Two of these tie the sides of a bedside cabinet together at the back, so 12,000 are needed a year. The sides stand 630 mm apart, and each offers two 6 mm dowels, one above the other, 11 mm above and below the rail's centre and 19 mm proud; the dowel line lies 11 mm in front of a 3 mm back panel, and 46 mm is free between that panel and the drawers. At the rail's mid-height the panel's 3 × 20 mm screws enter 160 mm either side of the middle, and a 3.5 mm screw for a wall strap enters 14 mm deep at the middle with a downward pull of up to 145 N, while the upper rail also carries the rear edge of the cabinet's top, with up to 300 N at mid-span and 1 mm of sag allowed.

Stiffness under the top's rear edge settles the section. Beech 22 mm thick and 45 mm high, standing on edge, sags 300 × 630³ / (48 × 12,000 × 167,000) = 0.8 mm. Laid flat, the same strip would sag over 3 mm.

The lower rail carries less, but one piece serves both places. It is planed strip, crosscut to 630 mm and bored in a jig, with the grain along its length.

Each end has two 6 mm holes, 20 mm deep, which leaves 1 mm for glue beyond the dowels. The rear face has two 2 mm pilots for the panel and a 2.5 mm pilot in the middle for the strap. The strap's screw therefore holds in solid wood across the grain, not in the thin panel.

The model, in OpenSCAD:

```openscad
// Rear rail. Its middle pilot hole takes the strap's screw.

$fn = 96;

WIDTH = 660;
BOARD = 15;
INNER = WIDTH / 2 - BOARD;
DOWEL_D = 6;
DOWEL_L = 30;
DOWEL_IN_FACE = 11;
EDGE_HOLE = DOWEL_L - DOWEL_IN_FACE + 1;
PANEL_SCREW_PILOT = 2;
PANEL_SCREW_PILOT_DEPTH = 18;
TRACK_SCREW_PILOT = 2.5;
TRACK_SCREW_PILOT_DEPTH = 19;
RAIL_W = 45;
REAR_RAIL_T = 22;
RAIL_DOWELS = [-11, 11];
BACK_SCREW_X = [-160, 160];
HANDS = [-1, 1];  // left, right
eps = 0.01;

// Blind hole that enters at z = 0 and runs up to z = depth
module blind_hole(d, depth) {
    translate([0, 0, -eps])
        cylinder(d = d, h = depth + eps);
}

module dowel_holes() {
    for (h = HANDS, z = RAIL_DOWELS)
        translate([h * INNER, 0, z])
            rotate([0, -h * 90, 0])
                blind_hole(DOWEL_D, EDGE_HOLE);
}

// Places a hole in the back face, running towards -y
module back(x = 0) {
    translate([x, REAR_RAIL_T / 2, 0])
        rotate([90, 0, 0])
            children();
}

module panel_pilots() {
    for (x = BACK_SCREW_X)
        back(x) blind_hole(PANEL_SCREW_PILOT, PANEL_SCREW_PILOT_DEPTH);
}

module track_pilot() {
    back() blind_hole(TRACK_SCREW_PILOT, TRACK_SCREW_PILOT_DEPTH);
}

module rear_rail() {
    difference() {
        cube([2 * INNER, REAR_RAIL_T, RAIL_W], center = true);
        dowel_holes();
        panel_pilots();
        track_pilot();
    }
}

rear_rail();
```
